The rear ends of a slope mower's two main rails need a member between them that also carries the fuel tank. The rails are 45 mm square and their inner faces are 660 mm apart. An electrical box's flat front wall is to be joined along the member's rear face. Two M8 tank bolts stand upright 22.5 mm ahead of that wall, 190 mm to either side of the machine's centreline, and the tank's feet rest level with the rails' top. The tank's back is 38.5 mm ahead of the bolts. Full, the tank weighs 15 kg and sees shocks of 3 g, about 440 N. The machine works outdoors; 300 are needed a year.

The member is a beam 660 mm long with a light load, so what matters is how it meets its neighbours. I take 45 × 45 × 3 tube in S235, sawn square. It lies flush with the rails above and below, and its flat rear face takes the box's wall.

Each foot puts 220 N on the tube 140 mm from its end: 31 N·m ÷ 5,000 mm³ = 6 MPa at the bolt holes. The section is chosen for flush joints, and strength follows.

An M8 bolt drawn tight through a hollow tube would dent its walls. The top wall is therefore opened to 12.5 mm for a 12 mm crush tube, which stands on the bottom wall. That wall has only the 9 mm bolt hole. Both holes are drilled from the same side, in line.

The model, in FreeCAD:

```python
"""Cross tube."""

import FreeCAD as App
import Part
from FreeCAD import Vector

CLEAR = {3: 3.4, 4: 4.5, 5: 5.5, 6: 6.6, 8: 9, 10: 11, 12: 13, 16: 17}  # clearance holes by thread
TUBE, TUBE_WALL, TUBE_R = 45, 3, 4
RAIL_Y = 352.5
RAIL_IN = RAIL_Y - TUBE / 2
CRUSH_D = {8: 12, 10: 16}
CRUSH_PLAY = 0.5
TANK_FOOT_Y = 190


def rounded_bar(w, h, r, length):
    bar = Part.makeBox(length, w, h, Vector(0, -w / 2, -h / 2))
    return bar.makeFillet(r, [e for e in bar.Edges if abs(e.CenterOfMass.x - length / 2) < 0.01
                              and abs(e.Length - length) < 0.01])


def sawn_tube(w, h, wall, r, length):
    """Square tube along X from 0 to length."""
    outer = rounded_bar(w, h, r, length)
    inner = rounded_bar(w - 2 * wall, h - 2 * wall, max(r - wall, 0.5), length)
    return outer.cut(inner)


def make_cross_tube():
    tube = sawn_tube(TUBE, TUBE, TUBE_WALL, TUBE_R, 2 * RAIL_IN)
    for x in (RAIL_IN - TANK_FOOT_Y, RAIL_IN + TANK_FOOT_Y):
        tube = tube.cut(Part.makeCylinder(CLEAR[8] / 2, 2 * TUBE, Vector(x, 0, -TUBE)))
        tube = tube.cut(Part.makeCylinder((CRUSH_D[8] + CRUSH_PLAY) / 2, TUBE, Vector(x, 0, 0)))
    return tube


result = make_cross_tube()
Part.show(result)
```
